While the right hand plays a trumpet's valves, its little finger steadies the instrument, and at times carries it alone. This part gives that finger its hold.

- It stands on a formed brass plate on the leadpipe, whose crest is a cylinder of 13.9 mm diameter. From the datum, the plate reaches 14.5 mm forward as a tapering diamond and 22.5 mm back, where it is a strip 2.5 mm wide.
- An adult's little finger, up to 17 mm thick, goes in from ahead and must get out forwards at once.
- Worst load: the trumpet's weight, 13 N, upward at the tip.
- No edge may press into the skin, even after two hours.
- Sweat; in plain view; light.

We need 1,500 a year.

The finger sets the form: a curved band of 22.6 mm inside diameter that runs round 257° and leaves its open side forward, with a mouth of 18.6 mm for the 17 mm finger. The band is 6 mm wide and 2.3 mm thick with rounded edges, so it bears on the skin without cutting in. Both its ends are full rounds of 1.15 mm radius. The lower one stands 1.4 mm proud of the web's front edge: if the band stopped at 248°, the web would stand 0.4 mm proud instead, with sharp edges, just where the finger slides out.

Below and behind, a web 2.5 mm thick carries the band down to the plate. It matches the plate's rear strip and runs from 22.5 mm behind the datum to 14 mm ahead, a long foot against tipping. Two triangular windows and an open arch at the rear take out metal.

A shape like this suits casting. I use CC754S brass in a die that parts along the web's middle plane, so the windows need no cores. Without draft the casting would shrink onto the die and stick, so every face along the die's pull slopes by 2° from the parting plane outward, which takes 0.1 mm at most off each face of the band.

The top 107° of the band stands free. The draft lowers its section modulus from 4.7 to 4.2 mm³. With 13 N at its tip, the root then sees 13 × 17.4 / 4.2 = 54 MPa, which cast brass bears.

CAD program (FreeCAD, mm):

```python
"""Finger hook. A rounded band on an openwork web."""

import math

import FreeCAD as App
import Part
from FreeCAD import Vector

HOOK_T = 2.5
HOOK_W = 6
HOOK_CENTRE = (-2.5, 14.6)
HOOK_R = 11.3
HOOK_BAND = 2.3
HOOK_TIP = 71  # the rounded ends reach 5 degrees further
HOOK_ARC = 246
HOOK_TAIL = 22.5
HOOK_DRAFT = 0.035  # slope of 2 degrees, from the parting plane outward
HOOK_FILLET = 0.9

middle = HOOK_R + HOOK_BAND / 2
centre = Vector(HOOK_CENTRE[0], 0, HOOK_CENTRE[1])


def drafted(corners, slope):
    """An outline (x, z), anticlockwise, as thick as the web; its sides slope inward from the parting plane."""
    shrunk = []
    for a, b, c in zip(corners[-1:] + corners[:-1], corners, corners[1:] + corners[:1]):
        here = Vector(b[0], b[1], 0)
        u = (here - Vector(a[0], a[1], 0)).normalize()
        v = (Vector(c[0], c[1], 0) - here).normalize()
        corner = here + (v - u) * (slope * HOOK_T / 2 / u.cross(v).z)
        shrunk.append((corner.x, corner.y))
    sections = [
        Part.makePolygon([Vector(x, y, z) for x, z in outline + outline[:1]])
        for outline, y in ((shrunk, -HOOK_T / 2), (corners, 0), (shrunk, HOOK_T / 2))
    ]
    return Part.makeLoft(sections, True, True)


web = drafted(
    [
        (-HOOK_TAIL, 0),
        (2.3 - HOOK_TAIL, 0),
        (-18, 4.6),
        (-15.25, 4.9),
        (-12.5, 4.6),
        (-10, 0),
        (14, 0),
        (6.3, 6),
        HOOK_CENTRE,
        (-14.5, 20),
    ],
    HOOK_DRAFT,
)
web = web.cut(drafted([(-17.2, 6.6), (-14, 6.6), (-15.6, 10.4)], -HOOK_DRAFT))
web = web.cut(drafted([(4.5, 1.1), (9.7, 1.1), (7, 3.3)], -HOOK_DRAFT))
web = web.cut(
    Part.makeCylinder(middle, 2 * HOOK_T, centre - Vector(0, HOOK_T, 0), Vector(0, 1, 0))
)

# The section lies in XY, with x measured from the band's centre
crest, top = HOOK_BAND / 2, HOOK_W / 2
slant = math.atan(HOOK_DRAFT)
fillet_y = top - HOOK_FILLET
flat = crest - HOOK_DRAFT * fillet_y - HOOK_FILLET / math.cos(slant)  # half the flat's width


def line(a, b):
    return Part.LineSegment(a, b).toShape()


def flank(way):
    """One side of the section with its two fillets: the outer side for 1, the inner for -1."""

    def point(x, y):
        return Vector(middle + way * x, way * y, 0)

    def on_fillet(angle, end):
        return point(
            flat + HOOK_FILLET * math.cos(angle),
            end * (fillet_y + HOOK_FILLET * math.sin(angle)),
        )

    halfway = (slant + math.pi / 2) / 2
    return [
        Part.Arc(point(flat, -top), on_fillet(halfway, -1), on_fillet(slant, -1)).toShape(),
        line(on_fillet(slant, -1), point(crest, 0)),
        line(point(crest, 0), on_fillet(slant, 1)),
        Part.Arc(on_fillet(slant, 1), on_fillet(halfway, 1), point(flat, top)).toShape(),
    ]


section = Part.Face(
    Part.Wire(
        flank(1)
        + [line(Vector(middle + flat, top, 0), Vector(middle - flat, top, 0))]
        + flank(-1)
        + [line(Vector(middle - flat, -top, 0), Vector(middle + flat, -top, 0))]
    )
)
# The section's outer half, turned about its middle, rounds the band's ends
half_section = Part.Face(
    Part.Wire(
        flank(1)
        + [
            line(Vector(middle + flat, top, 0), Vector(middle, top, 0)),
            line(Vector(middle, top, 0), Vector(middle, -top, 0)),
            line(Vector(middle, -top, 0), Vector(middle + flat, -top, 0)),
        ]
    )
)


def turned(face, at, arc, axis, way):
    """The section, set at an angle round the band's centre and turned about an axis so far out."""
    solid = face.revolve(Vector(axis, 0, 0), Vector(0, way, 0), arc)
    solid.Placement = App.Placement(centre, App.Rotation(Vector(0, 1, 0), -at))
    return solid


band = (
    turned(section, HOOK_TIP, HOOK_ARC, 0, -1)
    .fuse(turned(half_section, HOOK_TIP, 180, middle, 1))
    .fuse(turned(half_section, HOOK_TIP + HOOK_ARC, 180, middle, -1))
)

result = web.fuse(band).removeSplitter()
Part.show(result)
```
